The seat cushion of a knee exercise chair needs a stiff base inside its foam. Positions are from the chair's midline and the front post's axis. The cushion's outline runs from 25 mm ahead of the axis, 402 mm wide, to 492 mm behind it, 456 mm wide. The base rests on steel plates at 11 to 84 mm and 398 to 442 mm, with M6 screws from below at ±88, 58 and ±135, 420. Between these plates a central beam lies 5 mm under it, and a 40 mm wide cross plate, centred at 154 mm, lies 1 mm under it. Two steel straps, centred at ±124, 296, each 104 mm across the chair and 22 mm from front to rear, are level with the plates and carry the base too. A 1,325 N sitter is spread over the seat. Bent calves press on the cushion's front at ±124 mm, and moving brace bars pass under its front sides, so hard edges must stay back there. Production is 2,000 a year.

Foam needs a base that takes screws, glue and staples, which points to plywood, routed to outline.

- **Thickness:** 9 mm. The longest span is the 238 mm from the front screws to the straps. Even the whole load, spread over it, gives 39 N m, or 8.9 MPa at the narrowest width of 328 mm. Left free, the board would sag about 1.5 mm there, but the cross plate at 154 mm supports it after 1 mm.
- **Front:** the edge behind the calves lies at 38 mm, 63 mm inside the cushion's front, so the calf meets foam first. Only a 68 mm wide tongue runs forward over the post, to 3 mm ahead of its axis.
- **Sides:** 328 mm wide up to 200 mm back, which keeps wood away from fingers near the brace bars. Then it widens to 430 mm at the rear to carry the hips.
- **Fixing:** four 8 mm holes take M6 tee nuts, driven in from above before the foam goes on.

All corners have a 16 mm radius, which suits the router and the cover.

The part in CadQuery (millimetres):

```python
"""Seat board."""

import cadquery as cq

SIDES = (1, -1)
KNEE_PLATE_FRONT = 11
CALF_BAY = 43
REAR_PLATE_Y = 420
FRONT_SCREW, REAR_SCREW_X = (88, 58), 135  # seat screws
BOARD_T = 9
COVER_T = 1
COVER_WRAP = 13
BOARD_FRONT = KNEE_PLATE_FRONT - COVER_T - COVER_WRAP
BOARD_OUTLINE, BOARD_CORNER = [(34, BOARD_FRONT), (34, CALF_BAY - 5), (164, CALF_BAY - 5), (164, 200), (205, 245), (215, 479)], 16

SEAT_SCREWS = [(s * x, y) for x, y in (FRONT_SCREW, (REAR_SCREW_X, REAR_PLATE_Y)) for s in SIDES]
TEE_NUT_HOLE = 8

board = (
    cq.Workplane("XY")
    .polyline(BOARD_OUTLINE + [(-x, y) for x, y in reversed(BOARD_OUTLINE)])
    .close()
    .extrude(BOARD_T)
    .edges("|Z")
    .fillet(BOARD_CORNER)
    .faces(">Z")
    .workplane(origin=(0, 0, 0))
    .pushPoints(SEAT_SCREWS)
    .hole(TEE_NUT_HOLE)
)

result = board
```
